Each wheel of our 60 kg delivery robot hangs on a one-sided axle, and this part holds that axle under the chassis. We need 160 a year.

Datum: the mounting face, above the axle and midway along its grip. x runs along the robot, y outboard, z up, in mm.

- Above lies a 2 mm tray, then a 40 mm wide cross member that ends at y 2.5. M6 screws come down at x ±11, y -7.5 and -61.5. Holes for 6 mm dowels are at x 0 in the same rows.
- The axle is 17 in diameter, its axis at z -28, held from y -23.5 to 23.5. A flat faces down, 7 below the axis.
- A plate below presses on the flat, with M8 screws at x ±17, y ±13, each pulling 4.4 kN.
- At the front wheels, a screw head 9.5 across hangs 2.75 below the tray at y 13.5, at x 25 or -25.

A kerb drop pushes the wheel up with 883 N at y 83.5. Toe must be repeatable. It works in rain and road dirt.

The kerb load wants to tip the seat about the cross member's end, so the part needs reach inboard. A 10 mm thick foot runs to y -71.5 and puts the inner screws 64 mm from that edge. They share 883 × 81 / 64 = 1.1 kN. At the foot's root this gives about 1,100 × 30 / 633 = 52 N/mm², and an 8 mm radius eases the corner.

I mill it from 6061-T6 in two set-ups, from above and from below. That suits 160 a year and gives a true groove and reamed dowel holes.

The body is 54 x 47 mm and 34 high. Its groove is open below, with a 1 mm lead-in, so the axle lifts straight in. The body ends 1 mm above the axle's flat, so the plate clamps the axle and not the seat.

The top is stepped down 3.5 mm outside x ±19, which clears the hanging screw head. Both ends have the step, so one part fits all four corners.

CAD program (FreeCAD, mm):

```python
"""Axle seat."""

import math

import FreeCAD as App
import Part
from FreeCAD import Vector

TYRE_D = 256
AXLE_Z = TYRE_D / 2
AXLE_D = 17
FLOOR_Z = 156
MEMBER_W = 40
SEAT_L, SEAT_W, SEAT_H = 54, 47, 34
SEAT_FOOT, SEAT_FOOT_T, SEAT_ROOT = 48, 10, 8  # reaches inboard and carries the wheel's moment into the cross member
SEAT_STEP = 3.5  # clears the screw head that hangs below the tray
SEAT_TOP = MEMBER_W - 2
SEAT_ROWS = (-7.5, -61.5)
SEAT_HOLES = tuple((x, y) for y in SEAT_ROWS for x in (-11, 11))  # M6
SEAT_DOWEL_HOLES = tuple((0, y) for y in SEAT_ROWS)  # they set the toe from the tray's one blank
DOWEL_D = 6
DOWEL_REAMED, DOWEL_DRILL, DOWEL_DRILLED = 11, 5.8, 12.5  # H7
CLAMP_HOLES = tuple((x, y) for x in (-17, 17) for y in (-13, 13))  # M8 at 7 N m
UP, DOWN = Vector(0, 0, 1), Vector(0, 0, -1)
SIDES = (-1, 1)

SEAT_THREADS = ((SEAT_HOLES, 6, 5, 14, 16), (CLAMP_HOLES, 8, 6.8, 16, 20))  # holes, thread, tap drill, thread depth, drill depth
SEAT_PLAN = ((SEAT_TOP / 2, -SEAT_W / 2 - SEAT_FOOT), (SEAT_L / 2, -SEAT_W / 2), (SEAT_L / 2, SEAT_W / 2))

r, centre, toe = AXLE_D / 2, AXLE_Z - FLOOR_Z, SEAT_PLAN[0][1]

corners = [Vector(x, y, 0) for x, y in (*SEAT_PLAN, *((-x, y) for x, y in SEAT_PLAN[::-1]))]
seat = Part.Face(Part.makePolygon(corners + corners[:1])).extrude(DOWN * SEAT_H)
cuts = []

# under the foot, with a rounded root
root_y, root_z = -SEAT_W / 2 - SEAT_ROOT, -SEAT_FOOT_T - SEAT_ROOT
root_mid = SEAT_ROOT * math.sqrt(0.5)
under_foot = Part.makePolygon([
    Vector(-SEAT_L, -SEAT_W / 2, root_z),
    Vector(-SEAT_L, -SEAT_W / 2, -SEAT_H),
    Vector(-SEAT_L, toe, -SEAT_H),
    Vector(-SEAT_L, toe, -SEAT_FOOT_T),
    Vector(-SEAT_L, root_y, -SEAT_FOOT_T),
])
root = Part.Arc(
    Vector(-SEAT_L, root_y, -SEAT_FOOT_T),
    Vector(-SEAT_L, root_y + root_mid, root_z + root_mid),
    Vector(-SEAT_L, -SEAT_W / 2, root_z),
).toShape()
cuts.append(Part.Face(Part.Wire(under_foot.Edges + [root])).extrude(Vector(2 * SEAT_L, 0, 0)))

step_w = SEAT_L - SEAT_TOP
for end in SIDES:
    cuts.append(Part.makeBox(step_w, -2 * toe, SEAT_STEP, Vector(end * SEAT_L / 2 - step_w / 2, toe, -SEAT_STEP)))

# the groove, with a lead-in
groove = Part.makePolygon([
    Vector(-r, -SEAT_W, centre),
    Vector(-r, -SEAT_W, 1 - SEAT_H),
    Vector(-r - 1, -SEAT_W, -SEAT_H),
    Vector(r + 1, -SEAT_W, -SEAT_H),
    Vector(r, -SEAT_W, 1 - SEAT_H),
    Vector(r, -SEAT_W, centre),
])
crown = Part.Arc(
    Vector(r, -SEAT_W, centre),
    Vector(0, -SEAT_W, centre + r),
    Vector(-r, -SEAT_W, centre),
).toShape()
cuts.append(Part.Face(Part.Wire(groove.Edges + [crown])).extrude(Vector(0, 2 * SEAT_W, 0)))

for cutter in cuts:
    seat = seat.cut(cutter)

for (holes, thread, drill, tapped, drilled), (z, way) in zip(SEAT_THREADS, ((0, DOWN), (-SEAT_H, UP))):
    for x, y in holes:
        seat = seat.cut(Part.makeCylinder(thread / 2, tapped, Vector(x, y, z), way))
        seat = seat.cut(Part.makeCylinder(drill / 2, drilled, Vector(x, y, z), way))

for x, y in SEAT_DOWEL_HOLES:
    seat = seat.cut(Part.makeCylinder(DOWEL_D / 2, DOWEL_REAMED, Vector(x, y, 0), DOWN))
    seat = seat.cut(Part.makeCylinder(DOWEL_DRILL / 2, DOWEL_DRILLED, Vector(x, y, 0), DOWN))

result = seat.removeSplitter()
Part.show(result)
```
